Where a folding rotor arm meets a spray drone's body, its hinge ends in a plug, 35.8 mm square and 68 mm long behind a flange, that lies between two flat decks 40 mm apart. This part fills the space between plug and decks. From the flange's inner face, M4 screws pass from each deck into the plug at 9 and 57 mm, 13 mm to each side of the axis, and 5 mm dowels at 18 mm, 12.5 mm to each side. The dowels carry the arm's 148 N m, about 1.8 kN each, from plug to deck, and two pieces' dowel spacings may differ by 0.07 mm. 1,200 a year, exposed to wet and fertiliser.

Stock square tube, 40 x 40 x 2 in 6061-T6, fits both neighbours at once. Its outside spaces the decks, and its 36 mm inside takes the plug with 0.2 mm to spare. Stock tolerances on width and wall can use that up, so order the tube with at least 35.9 mm inside, and try a square gauge of that size in each bar. No face needs machining, so the piece is sawn to length and drilled in a jig.

It's 67.5 mm long and stops 0.5 mm short of the flange. At 68 mm, the plug's own length, it would touch the flange. The dowels also place it lengthwise, with only 0.04 mm to give either way, so a saw cut that is a tenth out could then keep them from going in. The jig must allow for the gap: each hole lies 0.5 mm nearer to the tube's end than to the flange.

A closed tube also puts solid wall under every screw, so the decks clamp flat and don't dish. Four loose packers could do that too, but someone would have to line them up.

The screw holes are 4.5 mm and run through both walls. The dowel holes are reamed to 5.08 mm. That play takes up the 0.07 mm by which the spacings differ. Bare 6061 pits in wet fertiliser, so the drilled piece is anodised, and the dowel holes must still measure 5.08 mm after that.

The part in CadQuery (millimetres):

```python
"""Short stub. x runs outward along the arm, and the flange's inner face is at x = -4."""

import cadquery as cq

clear = {3: 3.4, 4: 4.5}
box, box_wall, box_r = 40, 2, 2
screw_row = 13
dowel_d = 5
dowel_row = 12.5
dowel_play = 0.08
plug_l = 68
root_screws = (-13, -61)
root_dowel_x = -22
flange_t = 4
flange_gap = 0.5  # so that only the dowels place the tube lengthwise

start = -flange_t - plug_l
end = -flange_t - flange_gap
width = box

section = cq.Workplane("YZ", origin=(start, 0, 0))
bore = section.rect(width - 2 * box_wall, box - 2 * box_wall).extrude(end - start)

tube = (
    section.rect(width, box)
    .extrude(end - start)
    .edges("|X")
    .fillet(box_r)
    .cut(bore)
    .copyWorkplane(cq.Workplane("XY", origin=(0, 0, box / 2)))
    .pushPoints([(x, y) for x in root_screws for y in (-screw_row, screw_row)])
    .hole(clear[4])
    .pushPoints([(root_dowel_x, y) for y in (-dowel_row, dowel_row)])
    .hole(dowel_d + dowel_play)
)

result = tube
```
